Base of a small air cannon cart, used indoors; 20,000 a year. Datum: top face, x aft from the front shoulder line, y from the middle.

- Barrel supports, 2.5 thick, start at x -14.7 and -7; tabs 6.5 wide at y ±7.25, a 2 mm screw between them.
- Front plate, x 25.3 to 27.8: tabs at |y| 14.9–17 and 21.4–24, screws at 19.2.
- Rear plate, x 48 to 50.5: tabs at |y| 12.3–15.1 and 19.5–22.25, screws at 17.3.
- Pump key 5 × 2.4, x 28 to 30.4, 2.3 deep.
- Axle brackets at y ±32: tab 3 × 2.5 at x 12, screw at x 7.4.
- Battery holder below, to x 72, 63 wide, on two glued plywood spacers that clear the frame screws' heads: 2.5 thick, x 31 to 71, 7 wide at y ±23.1. Wood screws 2.3 × 8 at x 43, y ±23.1, up through its 1 mm floor.
- Wheels, 42 across, start at |y| 39.
- Loads: 20 N aft, 18.3 above the tongue; 30 N down at (66, -28.5).

Every neighbour comes in from above or below, so a flat plate with slots and holes does the whole job. Laser-cut plywood, 2.5 thick, needs no tool and matches the uprights' tabs.

The main field is 72 × 70, flush with the holder's rear end and 4 mm clear of each wheel's rim. A tongue 30 wide runs 20 forward, 5.3 past the front support, with R5 corners.

Slots are 0.1 over their tabs, for glue. The pump's key gets 0.3, since it must drop in with the pump. Frame screws pass through 2.2 holes and bite in the uprights and brackets; the holder's screws cut their thread in 1.8 holes. At 8 long they go through only 6 mm of floor, spacer and deck, so their points stand 2 mm above the top face, where fingers lift the cart. So the holder's designer is asked for screws 2.3 × 6, which end flush and still bite in the spacers; the 1.8 holes suit them.

The weak line is at the rear support: two slots and a hole leave 14.6 of 30 mm. The thumb gives 20 × 19.55 = 391 N·mm there, or 26 MPa if the glued tabs carry nothing. That needs a test, on a deck cut with its face grain fore and aft, which the drawing must call for: thin three-ply birch bears some 60 MPa along the grain but only about 10 across it. So the deck lies lengthwise along the grain of the kit's sheet. Across the grain, the button's 30 N bears 1.9 outside its spacer: 57 N·mm, or 5 MPa on the 12 mm of width round it.

The part in build123d (millimetres):

```python
"""Deck. z = 0 is the underside; the top face, the brief's datum, is at z = 2.5."""

from build123d import *

PLY = 2.5  # face grain along x, fore and aft
SLOT_PLAY = 0.1
NIB_W, NIB_H = 0.8, 0.2  # stubs of the bridges that keep the parts in the kit's sheet; the beam goes round them
DECK_L, DECK_W = 72, 70
TONGUE_L, TONGUE_W, TONGUE_R = 20, 30, 5
FRAME_HOLE = 2.2
FRONT_X = 25.3
FRONT_W = 48
FRONT_ARCH = 29.8
FRONT_SLIT_Y = 19.2
REAR_X = 48
REAR_W = 44.5
REAR_SLIT_Y = 17.3
TAB_GAP = 4.4
SUPPORT_XS = (-14.7, -7)
SUPPORT_W = 21
SUPPORT_TAB = 6.5
MOTOR_PLAY = 0.2
BRACKET_Y = 32
BRACKET_SCREW_X, BRACKET_TAB_X, BRACKET_TAB = 7.4, 12, 3
MOTOR_X = REAR_X
HOUSING_H = 16
CARRIER_T = 4
CARRIER_Z = HOUSING_H
FLANGE_Z = CARRIER_Z + CARRIER_T
EAR_W = 5
EAR_T = 2.4
EAR_PLAY = 0.3
MOTOR_D = 24.4
HOLDER_L = 58
HOLDER_X = DECK_L - HOLDER_L / 2
CELL_PITCH = 15.4
CELL_YS = [(k - 1.5) * CELL_PITCH for k in range(4)]
HOLDER_PILOT = 1.8  # for screws 6 long, which end flush with the top face


def leg_tabs(width, arch, slit_y):
    """The middles and widths of an arched plate's four tabs."""
    spans = (arch / 2, slit_y - TAB_GAP / 2), (slit_y + TAB_GAP / 2, width / 2)
    return [(side * (a + b) / 2, b - a) for a, b in spans for side in (-1, 1)]


FRONT_SIZES = FRONT_W, FRONT_ARCH, FRONT_SLIT_Y
REAR_SIZES = REAR_W, MOTOR_D + MOTOR_PLAY, REAR_SLIT_Y
UPRIGHT_SCREWS = [*[(x + PLY / 2, 0) for x in SUPPORT_XS], *[(x + PLY / 2, side * y) for x, y in ((FRONT_X, FRONT_SLIT_Y), (REAR_X, REAR_SLIT_Y)) for side in (-1, 1)]]
BRACKET_SCREWS = [(BRACKET_SCREW_X, side * BRACKET_Y) for side in (-1, 1)]
HOLDER_SCREWS = [(HOLDER_X, CELL_YS[0]), (HOLDER_X, CELL_YS[-1])]

with BuildPart() as deck:
    with BuildSketch() as plan:
        Rectangle(DECK_L, DECK_W, align=(Align.MIN, Align.CENTER))
        Rectangle(TONGUE_L, TONGUE_W, align=(Align.MAX, Align.CENTER))
        fillet(plan.vertices().group_by(Axis.X)[0], TONGUE_R)
        with Locations((-TONGUE_L, 0)):
            Rectangle(2 * NIB_H, NIB_W)
        for x, sizes in ((FRONT_X, FRONT_SIZES), (REAR_X, REAR_SIZES)):
            for y, tab in leg_tabs(*sizes):
                with Locations((x + PLY / 2, y)):
                    Rectangle(PLY + SLOT_PLAY, tab + SLOT_PLAY, mode=Mode.SUBTRACT)
        with Locations((MOTOR_X - FLANGE_Z + EAR_T / 2, 0)):
            Rectangle(EAR_T + EAR_PLAY, EAR_W + EAR_PLAY, mode=Mode.SUBTRACT)
        with Locations(*[(x + PLY / 2, side * (SUPPORT_W - SUPPORT_TAB) / 2) for x in SUPPORT_XS for side in (-1, 1)]):
            Rectangle(PLY + SLOT_PLAY, SUPPORT_TAB + SLOT_PLAY, mode=Mode.SUBTRACT)
        with Locations((BRACKET_TAB_X, -BRACKET_Y), (BRACKET_TAB_X, BRACKET_Y)):
            Rectangle(BRACKET_TAB + SLOT_PLAY, PLY + SLOT_PLAY, mode=Mode.SUBTRACT)
        with Locations(*UPRIGHT_SCREWS, *BRACKET_SCREWS):
            Circle(FRAME_HOLE / 2, mode=Mode.SUBTRACT)
        with Locations(*HOLDER_SCREWS):
            Circle(HOLDER_PILOT / 2, mode=Mode.SUBTRACT)
    extrude(amount=PLY)

result = deck.part
```
